A plate that leans 27 degrees from upright guides bottles along a belt, and near its end it is cut away so that air jets can blow stacked bottles off; above the jets the opening needs an adjustable cover, 60 a year. Taking the cut-out's left edge and the plate's foot as zero, the opening runs to the plate's end at 191 mm and up the slope to 74 mm, and two M5 wing screws stand 88 mm up, at 24 and 156 mm. The middle of the jets' air crosses the cover's plane about 46 mm up. The cover's lower edge normally lies at 66 mm and must move at least 5 mm up and 12 mm down by hand, without tools, on a machine that is wiped daily.

The cover only closes a gap and carries no load, so it is a flat 2 mm stainless sheet, laser-cut and not folded. It can then slide on the leaning plate.

It is 192 mm wide. It laps 6 mm over the cut-out's left edge and stops 5 mm before the plate's end. At 56 mm high, it overlaps the top of the opening by 8 mm in its usual position.

Two vertical slots, 5.5 mm wide and 132 mm apart, fit the wing screws. Their end centres are 20 mm apart, at 14 and 34 mm above the lower edge, so the gate can rise 8 mm or drop 12 mm, as needed. At its highest the lower edge is just level with the top of the cut-out. At its lowest the edge lies at 54 mm, 8 mm above the middle of the jets. Slots 12 mm longer would let it down to 42 mm, 4 mm below the middle of the jets, and the gate would block their air.

The slots do not keep the gate square while it moves: their 0.5 mm of play lets it tilt by 5 degrees, with one screw 11.5 mm higher in its slot than the other. Both screws are therefore set at the same height in their slots before they are tightened. The corners are rounded to 3 mm because it is set by hand.

The model, in build123d:

```python
"""Gate. The origin is the middle of its lower edge, 90 mm right of the cut-out's left edge and normally 66 mm up the slope."""

from build123d import *

UP = (0, 0, 1)
CUT = Mode.SUBTRACT
SKIN = 2
GATE_W = 192


def rounded(w, h, radius, x=0, y=0):
    with BuildSketch() as shape:
        with Locations((x, y)):
            RectangleRounded(w, h, radius)
    return shape.sketch


def slot(a, b, width):
    with BuildSketch() as shape:
        SlotCenterPoint((Vector(a) + Vector(b)) / 2, b, width)
    return shape.sketch


def along_z(sketch, z0, z1, mode=Mode.ADD):
    """Extrudes a sketch in x and y."""
    extrude(Plane.XY.offset(z0) * sketch, z1 - z0, UP, mode=mode)


with BuildPart() as p:
    along_z(rounded(GATE_W, 56, 3, 0, 28), 0, SKIN)
    for x in (-66, 66):
        along_z(slot((x, 14), (x, 34), 5.5), 0, SKIN, CUT)

result = p.part
```
